The 160 kg pressure door of a furnace hangs on the end of a hinged arm, and this end piece must carry it yet let it rock 0.57° each way about an upright pin, so that it lies flat on its seal. The door's hub has a 100 mm face, which stands 0.5 mm behind the piece, and a tongue 40 mm wide, 80 mm high and 20 mm long, into which the 12 x 120 mm pin is pressed from above once door and arm are together, 10.5 mm ahead of the hub's face. The arm's sloping web, 200 mm high, meets it 328.5 mm to the left of the pin at 27°, a round 200 mm badge lies on the front, centred on the pin, the door's weight acts about 150 mm behind the piece, and 20 are needed a year.

The tongue stands in a window, 44 x 81 mm, and rests on its lower edge, so the pin guides the door but does not carry its weight. With 2 mm at each side and 1 mm above, the door can rock until the hub touches the plate.

The plate is 20 mm thick. The tongue then ends 0.5 mm below the front face, and the badge lies flat. The door's weight, set back 150 mm, loads the pin's ends with 1,570 x 150 / 100 = 2,350 N, which bends the window's frame at 2,350 x 22 / 3,930 = 13 MPa. S355 plate is laser-cut with its window and welds to the web.

The pin's bore, 12.1 mm, runs through the full 200 mm height, because it is drilled from both edges to keep it true. An 8 mm cross hole 1 mm beyond each end of the pin takes a keeper, hidden by the badge.

The part in OpenSCAD (millimetres):

```openscad
// Arm plate.

$fn = 96;

AXIS_X = 590;
HUB_TONGUE = [40, 80, 20];
SWIVEL_PIN = [12, 120];
WINDOW_PLAY = 1;
KEEPER_D = 8;                                   // a cross pin shuts the bore at each end of the swivel pin, behind the badge
KEEPER_V = (SWIVEL_PIN[1] + KEEPER_D) / 2 + WINDOW_PLAY;
HINGE_X = 87;
ARM_HEIGHT = 200;
ARM_THICK = 20;
ARM_FRONT = -167;
ARM_KNEE_Y = -73;
ARM_SLANT = 27;
ARM_X = HINGE_X - ARM_THICK / 2;
ARM_WEB = (ARM_KNEE_Y - ARM_FRONT) / sin(ARM_SLANT);
ARM_CREASE_X = ARM_X + ARM_WEB * cos(ARM_SLANT);
eps = 0.01;

module rounded(width, height, radius) {
    offset(r = radius)
        square([width - 2 * radius, height - 2 * radius], center = true);
}

drilled = true;

crease = ARM_CREASE_X - AXIS_X;

// The plate seen from the front: x across, z up.
module outline() {
    difference() {
        union() {
            translate([crease, -ARM_HEIGHT / 2])
                square([-crease, ARM_HEIGHT]);
            circle(d = ARM_HEIGHT, $fn = 360);
        }
        translate([0, WINDOW_PLAY / 2])
            rounded(HUB_TONGUE[0] + 4, HUB_TONGUE[1] + WINDOW_PLAY, 6);
        if (drilled)
            for (s = [-1, 1])
                translate([0, s * KEEPER_V])
                    circle(d = KEEPER_D);
    }
}

difference() {
    translate([0, ARM_THICK, 0])
        rotate([90, 0, 0])
            linear_extrude(height = ARM_THICK)
                outline();
    if (drilled)
        translate([0, ARM_THICK / 2, 0])
            cylinder(d = SWIVEL_PIN[0] + 0.1, h = ARM_HEIGHT + 2 * eps, center = true);
}
```
